- Carries a cam's lift up to the crank that closes a circuit breaker.
- Datum: the cam roller's axis with the slide down.
- Roller: 22 across, on an M10 × 1 stud 14 long, behind the slide.
- Guide pillars: 13.9 in diameter, 15 to the right, 60 and 175 above. Their shoulders and a plate in front leave 15.4 for the slide's thickness.
- Crank finger: 12 wide with a 16 mm round end, 15 to the right, 237 above. It must be driven both ways.
- A post for latch and indicator is welded on 15 to the right, 118 above, by a tenon of 12 × 16.
- Below, a bearing's ring reaches up to 10.7 under the datum.
- Lift 26, plus 1 of overrun to a stop. Load 2.9 kN, in quick strokes.
- Volume: 1200 a year.

Roller thrust comes in 15 mm beside the guides, so the slide wants to tip: 2.9 kN × 15 mm is 43.5 Nm. Over pillars 115 apart that makes 380 N on each, rubbing at every stroke. That calls for a hard surface more than for section; beside a guide slot 20 × 15 = 300 mm² carry 2.9 kN at 10 MPa, or about 26 with the tipping. The roller's middle also runs 14.3 behind the slide's, and 2.9 kN × 14.3 mm = 41.5 Nm bend it front to back: on 20 × 15² / 6 = 750 mm³ that is another 55 MPa. The sum is about 81, under a tenth of what such plate yields at.

So it's cut by laser from 450 HB wear plate, which needs no hardening afterwards. The guides and the finger's window are milled, and so are both faces, from 16 mm plate down to 15: rolled plate can be over half a millimetre too thick, and would jam between plate and shoulders. At 15 thick it has 0.4 of play between plate and shoulders.

The guide slots are 14 wide and let the slide move 27, so their ends are its stops. The window is 16.1 high for the 16 mm finger and so drives it up and down with little slack. It is 22 wide because its 4.5 mm corners leave 13 flat for a 12 mm finger. The foot widens round the roller's thread and ends 10 below its axis, 0.7 clear of the bearing's ring.

The part in CadQuery (millimetres):

```python
"""Closing slide, where it stands in its cabinet when down: x runs right from the cabinet's left side, y up from the floor,
z forward from the slide's rear face. The roller's axis, the brief's datum, is at x 105, y 925."""

import cadquery as cq

CHARGE_AT = (45, 860)
SLIDING = 0.1
BOTTLE_Z = 1215
CONTACT_GAP, WIPE = 9, 4  # the latch and the drive's give take 1 of the wipe
CAM_AT = (CHARGE_AT[0] + 60, CHARGE_AT[1] + 32)
CAM_BASE = 22
ROLLER = 22
OVERRUN = 1
SLIDE_X, SLIDE_WIDE, SLIDE_THICK, LIFT, SLIDE_PILLARS_Z = 120, 34, 15, 2 * (CONTACT_GAP + WIPE), (985, 1100)
GUIDE = 14
TENON_HIGH = 16
FORK = 40
CRANK_WIDE = 12
KNUCKLE = 16
SWITCH_SHAFT = (153, BOTTLE_Z - FORK)
POST_WIDE = 12
SLIDE_POST_Z = 1043

ROLLER_AT = (CAM_AT[0], CAM_AT[1] + CAM_BASE + ROLLER / 2)
SLIDE_FINGER_Z = SWITCH_SHAFT[1] - LIFT / 2


def mortise(body, x, z):
    """For a post's tenon, which is plug-welded from behind."""
    return body.pushPoints([(x, z)]).rect(POST_WIDE + 0.2, TENON_HIGH + 0.2).cutBlind(SLIDE_THICK)


def finger_window(x, z):
    return (
        cq.Workplane("XY", origin=(x, z, 0))
        .rect(CRANK_WIDE + 10, KNUCKLE + SLIDING)
        .extrude(SLIDE_THICK)
        .edges("|Z")
        .fillet(4.5)
    )


def slide_openings(body):
    """The two guides, and the window of the switch crank's finger."""
    travel = LIFT + OVERRUN
    return (
        body.pushPoints([(SLIDE_X, z - travel / 2) for z in SLIDE_PILLARS_Z])
        .slot2D(travel + GUIDE, GUIDE, 90)
        .cutBlind(SLIDE_THICK)
        .cut(finger_window(SLIDE_X, SLIDE_FINGER_Z))
    )


x0, x1, low, top = SLIDE_X - SLIDE_WIDE / 2, SLIDE_X + SLIDE_WIDE / 2, ROLLER_AT[1] - 10, SLIDE_FINGER_Z + 18
slide = (
    cq.Workplane("XY")
    .polyline([
        (ROLLER_AT[0] - 13, low),
        (x1, low),
        (x1, top),
        (x0, top),
        (x0, low + 42),
        (ROLLER_AT[0] - 13, low + 26),
    ])
    .close()
    .extrude(SLIDE_THICK)
    .edges("|Z")
    .edges("<Y or >Y")
    .fillet(5)
)
slide = slide_openings(slide)
slide = slide.pushPoints([ROLLER_AT]).circle(10 / 2).cutBlind(SLIDE_THICK)
slide = mortise(slide, SLIDE_X, SLIDE_POST_Z)

result = slide
```
